We need the upright of a 6,000 mm roof beam that carries a travelling carriage. Heights count from the beam's underside, lengths from its middle.

- Lower flange: 300 wide, top face at 20 mm. Upper flange: 300 wide, underside at 280 mm. Both are centred on your part and welded to it.
- The carriage's wheels run on one side of the lower flange only, 120 mm off the beam's centre plane, with up to 19 kN on one wheel.
- A cable tray of 2 mm sheet lies against one side. It has five holes for M8 × 12 screws at height 238, at 625, 1,150, 1,675, 2,200 and 2,725 mm, and eyes for two 6 mm locating pins at 887.5 and 2,462.5 mm. One person must be able to hang it up, then screw it on.

It works outdoors. Twenty a year, all alike, though only half of them get a tray.

The flanges leave a height of 260 mm over the full 6,000, so this is a plain S355 flat, sawn to size.

The wheel sets the thickness. Its 19 kN, 120 mm to one side, twists the lower flange and bends the web sideways with 2,280 N m. I estimate that the flange spreads this over some 740 mm. In 12 mm of steel that gives 2,280,000 / (740 × 24) = 128 MPa, well under the yield point of 355.

Twelve millimetres also hold the tray's screws, which reach 10 mm in. The five M8 threads go right through, and so do the two reamed 6 mm pin holes, so no depth has to be watched. All seven are made in a jig while the flat is still loose. The flat weighs 147 kg, so a hoist lifts it; the edges are broken by 0.25 mm for the hands that guide it.

The model, in CadQuery:

```python
"""Beam web."""

import cadquery as cq

LONG_TRAVEL = 2300
EDGE_BREAK = 0.25  # on cut edges that a hand meets
CHAIN_RADIUS = 95  # the bend
BEAM_LENGTH = 6000
BEAM_SIZE = 300
BEAM_FLANGE = 20
BEAM_WEB = 12
GIRDER_Y = 400
CHAIN_TRAY_T = 2
CHAIN_TRAY_GAP = 10
CHAIN_TRAY_Y = (GIRDER_Y + 200, GIRDER_Y + LONG_TRAVEL + 50)
CHAIN_TRAY_Z = BEAM_FLANGE + 2 * CHAIN_RADIUS - CHAIN_TRAY_GAP - CHAIN_TRAY_T
CHAIN_TRAY_PITCH, CHAIN_TRAY_EDGE, CHAIN_TRAY_ROW = 525, 25, 40  # its screws: apart, from the ends, and above its underside
CHAIN_TRAY_SPOTS = [
    (y, CHAIN_TRAY_Z + CHAIN_TRAY_ROW)
    for y in range(CHAIN_TRAY_Y[0] + CHAIN_TRAY_EDGE, CHAIN_TRAY_Y[1], CHAIN_TRAY_PITCH)
]
CHAIN_TRAY_SCREW_D = 8
CHAIN_TRAY_PIN_D = 6
CHAIN_TRAY_PIN_SPOTS = [(y + CHAIN_TRAY_PITCH / 2, z) for y, z in CHAIN_TRAY_SPOTS[::3]]

web_holes = (
    cq.Workplane("YZ", origin=(-BEAM_WEB / 2, 0, 0))
    .pushPoints(CHAIN_TRAY_SPOTS)
    .circle(CHAIN_TRAY_SCREW_D / 2)
    .extrude(BEAM_WEB)
    .pushPoints(CHAIN_TRAY_PIN_SPOTS)
    .circle(CHAIN_TRAY_PIN_D / 2)
    .extrude(BEAM_WEB)
)

result = (
    cq.Workplane("XY", origin=(0, 0, BEAM_SIZE / 2))
    .box(BEAM_WEB, BEAM_LENGTH, BEAM_SIZE - 2 * BEAM_FLANGE)
    .edges()
    .chamfer(EDGE_BREAK)
    .cut(web_holes)
)
```
